The pumping handle of a floor jack needs its main member. Take the floor of the socket at its foot as datum. The socket is 32.2 mm in bore, 64 mm deep, and clamps by a slit.

A 20 mm crossbar for the hands goes through the member 1,044 mm up. The release knob turns on its top end, 1,068 mm up, with a skirt of 33.4 mm bore reaching 4 mm down over it. The release rod, a hexagon 11.5 mm across its corners, runs up the middle from end to end and must turn freely. Round it, in the lowest 110 mm, slides a 22 mm sleeve as the handle swings.

A mechanic may push or pull with 400 N at the crossbar, square to the handle. Expect knocks, oil and wet hands. We need 2,000 a year.

With a rod and a sleeve inside, this has to be a tube. The socket sets the outside at 32 mm, and the 22 mm sleeve sets the smallest bore, so the wall is what remains to choose.

Bending is worst at the socket's mouth: 400 N × 980 mm = 392 N·m. A 3.5 mm wall has a section modulus of 2,018 mm³, which gives 194 MPa, a good way under the 355 of S355. A 2 mm wall would see 294 MPa, too little in hand for a handle that gets knocked about. The bore is then 25 mm and clears the sleeve by 1.5 mm a side.

The tube is stock size, sawn to 1,068 mm and drilled through at 20 mm for the crossbar, 24 mm below the top. The bar is welded in there, where bending is slight and the hole does no harm. It is painted white.

CAD program (OpenSCAD, mm):

```openscad
// Handle tube, upright along z. The socket's floor, the datum for heights, is at z = 82.

$fn = 96;

TANK_D = 100;
HANDLE_D = 32;
HANDLE_WALL = 3.5;
HANDLE_Z = [82, 1150];
CROSSBAR_Z = 1126;
CROSSBAR_D = 20;

// A round step, or a ring, along z.
module rod(d, z0, z1, bore = 0) {
    translate([0, 0, z0])
        linear_extrude(height = z1 - z0)
            difference() {
                circle(d = d);
                if (bore > 0)
                    circle(d = bore);
            }
}

module cross_hole(d, z) {
    translate([0, 0, z])
        rotate([90, 0, 0])
            cylinder(d = d, h = 4 * TANK_D, center = true);
}

module tube() {
    difference() {
        rod(HANDLE_D, HANDLE_Z[0], HANDLE_Z[1], bore = HANDLE_D - 2 * HANDLE_WALL);
        cross_hole(CROSSBAR_D, CROSSBAR_Z);
    }
}

tube();
```
